- Closes the lower end of a 10 mm air cylinder and stops the piston there. It must come out for service with ordinary tools.
- Datum: the upper face of the retaining ring that holds it (DIN 472, 11 × 1).
- Housing: 11 mm hole up to a shoulder at 1.0 mm; from there a cone narrows from 10.6 mm to the 10 mm bore at 2.1 mm.
- The piston must stop with its underside at 4.9 mm. It lands on a flat 6.4 mm across.
- An air inlet enters the bore at 7.6 mm and must stay clear.
- Seal: O-ring, 7.1 × 1.6 mm, not moving.
- Load: 8 bar, 63 N outward. Ambient 5 to 60 °C.
- 20,000 a year.

The load comes and goes with every stroke but is small, so moulded acetal will do, and it takes the piston's landing quietly.

A flange, 10.94 mm across and 0.9 mm thick, lies in the 1.0 mm between shoulder and ring. The plug is thus a slip fit with no thread, and its 4.9 mm length sets the piston's stop.

The seal groove starts at 1.9 mm, which puts the ring in the parallel bore just past the cone. It is 7.28 mm across and squeezes the cord by 0.24 mm. Groove, lands and flange are turned after moulding, so that no parting line crosses the seal.

A cored hole from below, 4.4 mm across and 3 mm deep, thins the middle. It also takes a 5 mm self-tapping screw, which pulls the plug out once the ring is off. Above it 1.9 mm stays solid under the piston.

The model, in build123d:

```python
"""Bore plug."""

import math
from build123d import *

SEAL_CORD = 1.6
SEAL_GROOVE_W = 2.1
STATIC_SQUEEZE = 0.24  # mm off the cord, on the plug
BORE_D = 10
PLUG_D = 9.94
PLUG_FLANGE_D = 10.94
PLUG_FLANGE_T = 0.9
PLUG_L = 4.9
PLUG_LAND = 1.9
PLUG_CORE_D = 4.4
PLUG_CORE_L = 3
CORE_DRAFT = 1
TURNED_EDGE = 0.3
PLUG_GROOVE_D = BORE_D - 2 * (SEAL_CORD - STATIC_SQUEEZE)


def drafted(d, length):
    """The diameter that a moulded taper has shrunk to after length."""
    return d - 2 * length * math.tan(math.radians(CORE_DRAFT))


def half_section(points, plane=Plane.XZ):
    """Half the section of a round piece or hole, from (diameter, height) pairs."""
    with BuildSketch(plane, mode=Mode.PRIVATE) as section:
        with BuildLine():
            Polyline([(d / 2, z) for d, z in points], close=True)
        make_face()
    return section.sketch


e, groove_top = TURNED_EDGE, PLUG_LAND + SEAL_GROOVE_W
with BuildPart() as plug:
    revolve(half_section([
        (0, PLUG_CORE_L), (drafted(PLUG_CORE_D, PLUG_CORE_L), PLUG_CORE_L), (PLUG_CORE_D, 0),
        (PLUG_FLANGE_D, 0), (PLUG_FLANGE_D, PLUG_FLANGE_T), (PLUG_D, PLUG_FLANGE_T),
        (PLUG_D, PLUG_LAND), (PLUG_GROOVE_D, PLUG_LAND), (PLUG_GROOVE_D, groove_top),
        (PLUG_D, groove_top), (PLUG_D, PLUG_L - e), (PLUG_D - 2 * e, PLUG_L), (0, PLUG_L),
    ]), Axis.Z)

result = plug.part
```
